Twelve wound teeth close into the stator ring of a small servo motor. This is the sheet that the teeth are stacked from: a tooth is 38 mm long, and we use 912,000 sheets a year.

Measured from the motor's axis:
- The ring is shrunk into a 54 mm bore with 0.04 mm of interference.
- The rotor turns inside at a radius of 15.1 mm.
- A moulded cap on each end of the stack locates with a 1.4 mm peg at a radius of 25.1.

Each tooth is wound from outside before the ring closes, with 112 turns of wire 0.38 mm over the enamel, on liners 0.18 thick. The teeth must then hold together as a ring until the housing is on. Expect a peak flux of about 0.23 mWb in a tooth and 0.15 in the yoke, at 333 Hz. Heat is the motor's limit, so iron loss counts.

At 333 Hz plain steel sheet would heat the motor badly, so this is electrical steel M400-50A, 0.5 mm thick. At 912,000 a year it comes from a progressive die, and the strip's varnish bonds the stack.

The tooth is 4.6 mm wide: 0.23 mWb over 4.6 × 38 mm is 1.3 T. The yoke is 3.7 mm deep behind the tooth and 2.9 at the joints, and runs at about 1.1 to 1.4 T. What is left goes to copper. The tip's face lies at a radius of 15.5, 0.4 mm off the rotor, and reaches 13° to each side, which leaves a slot mouth of 1.1 mm.

One side of the yoke has a round tongue 1.2 mm wide, the other a groove whose mouth is only about 0.97. Teeth therefore slide together along the axis and can't pull apart sideways. A 1.5 mm hole takes the cap's peg and also pilots the strip in the die. The slot corners are rounded 0.5 mm for the liner.

CAD program (CadQuery, mm):

```python
"""Lamination."""

import math
import cadquery as cq

TEETH = 12
TOOTH_PITCH = 360 / TEETH
STATOR_D, STATOR_BORE, SHRINK = 54, 31, 0.04  # shrunk in, the ring loads the aluminium housing's thin corners to 76 MPa, and 123 at -20 C; when hot, the fit slackens, and the resin that the stator is potted in carries the torque
SHEET = 0.5
TOOTH_W, YOKE_IN, TIP_BACK, TIP_SLOPE, TIP_ANGLE, SLOT_R = 4.6, 23.3, 16.7, 37, 13, 0.5
JOINT_R, TONGUE_R, GROOVE_R, TONGUE_OUT = 25.55, 0.6, 0.63, 0.4  # the tongue is wider than the groove's mouth, and locks the ring
PEG_AT = 25.1
PEG_HOLE = 1.5


def polar(r, angle):
    return r * math.cos(math.radians(angle)), r * math.sin(math.radians(angle))


def tooth(bore, outside, half):
    """A T between two radii, its yoke reaching half degrees to each side."""
    flank, yoke_end = TOOTH_W / 2, YOKE_IN * math.tan(math.radians(half))
    tip_y = polar(STATOR_BORE / 2, TIP_ANGLE)[1]
    tip_x, tip_edge = math.sqrt(bore ** 2 - tip_y ** 2), TIP_BACK - (tip_y - flank) * math.tan(math.radians(TIP_SLOPE))
    side = [(YOKE_IN, yoke_end), (YOKE_IN, flank), (TIP_BACK, flank), (tip_edge, tip_y), (tip_x, tip_y)]
    return (
        cq.Workplane("XY")
        .moveTo(*polar(outside, -half))
        .threePointArc((outside, 0), polar(outside, half))
        .polyline(side, includeCurrent=True)
        .threePointArc((bore, 0), (tip_x, -tip_y))
        .polyline([(x, -y) for x, y in reversed(side[:-1])], includeCurrent=True)
        .close()
        .extrude(SHEET)
        .edges("|Z")
        .filter(lambda e: abs(abs(e.Center().y) - flank) < 0.01)
        .fillet(SLOT_R)
    )


def joint(angle, radius):
    return (
        cq.Workplane("XY")
        .transformed(rotate=(0, 0, angle))
        .moveTo(JOINT_R, TONGUE_OUT)
        .circle(radius)
        .extrude(SHEET)
    )


def lamination():
    """A segment, with a tongue on one side of its yoke and a groove on the other."""
    half = TOOTH_PITCH / 2
    peg_hole = cq.Workplane("XY").moveTo(PEG_AT, 0).circle(PEG_HOLE / 2).extrude(SHEET)
    return (
        tooth(STATOR_BORE / 2, (STATOR_D + SHRINK) / 2, half)
        .union(joint(half, TONGUE_R))
        .cut(joint(-half, GROOVE_R))
        .cut(peg_hole)
    )


result = lamination()
```
